Hinge pin for the plastic track of a small rover. A rover has 126, so we need 63,000 a year.

The knuckles of two links interlock over a width of 39.2 mm, with six shear faces between them. Measured from the outer end, the first knuckle is 2.8 mm wide and belongs to the link that keeps the pin; that link's holes for this pin are 1.55 mm. The other link's holes for it are 1.75 mm, and it must turn freely. The track pulls with up to 18 N.

The pin must not wander out in use, yet a crew must be able to drive it out with a hand punch and fit it again. It works in grit and damp grass without grease.

Strength doesn't decide this pin: 18 N over six shear faces is 3 N each, under 2 MPa in 1.5 mm wire. What matters is that it holds and still comes out.

The shank is 1.5 mm, so it slides through its own link with 0.05 mm of play and leaves the next link 0.25 mm to turn. Only the first 2 mm under the head are knurled, to 1.65 mm. That part grips the outer knuckle with 0.1 mm of interference and lies wholly inside its 2.8 mm. A punch therefore has to free only 2 mm of grip, not 39.

A head of 2.4 x 0.5 mm stops the pin at the right depth, and the far end tapers to 1.1 mm to find the holes. At this volume the pin is headed from stainless 304 wire in one blow and then knurled. Stainless doesn't rust fast in the hole.

The part in build123d (millimetres):

```python
"""Track pin. Knurled under its head."""

from build123d import *

LEAD_IN = 0.3
PIN_D, PIN_L, PIN_HEAD_D, PIN_HEAD_H = 1.5, 39.2, 2.4, 0.5
PIN_KNURL_D = 1.65
PIN_KNURL = 2


def turned(*points):
    """The half section through (r, z) points, to be revolved about Z."""
    with BuildSketch(Plane.XZ) as section:
        with BuildLine():
            Polyline(*points, close=True)
        make_face()
    return section.sketch


TRACK_PIN = ((0, -PIN_L), (PIN_D / 2 - 0.2, -PIN_L), (PIN_D / 2, LEAD_IN - PIN_L), (PIN_D / 2, -PIN_KNURL - LEAD_IN), (PIN_KNURL_D / 2, -PIN_KNURL), (PIN_KNURL_D / 2, 0),
             (PIN_HEAD_D / 2, 0), (PIN_HEAD_D / 2, PIN_HEAD_H - 0.15), (PIN_HEAD_D / 2 - 0.15, PIN_HEAD_H), (0, PIN_HEAD_H))

with BuildPart() as pin:
    revolve(turned(*TRACK_PIN), Axis.Z)

result = pin.part
```
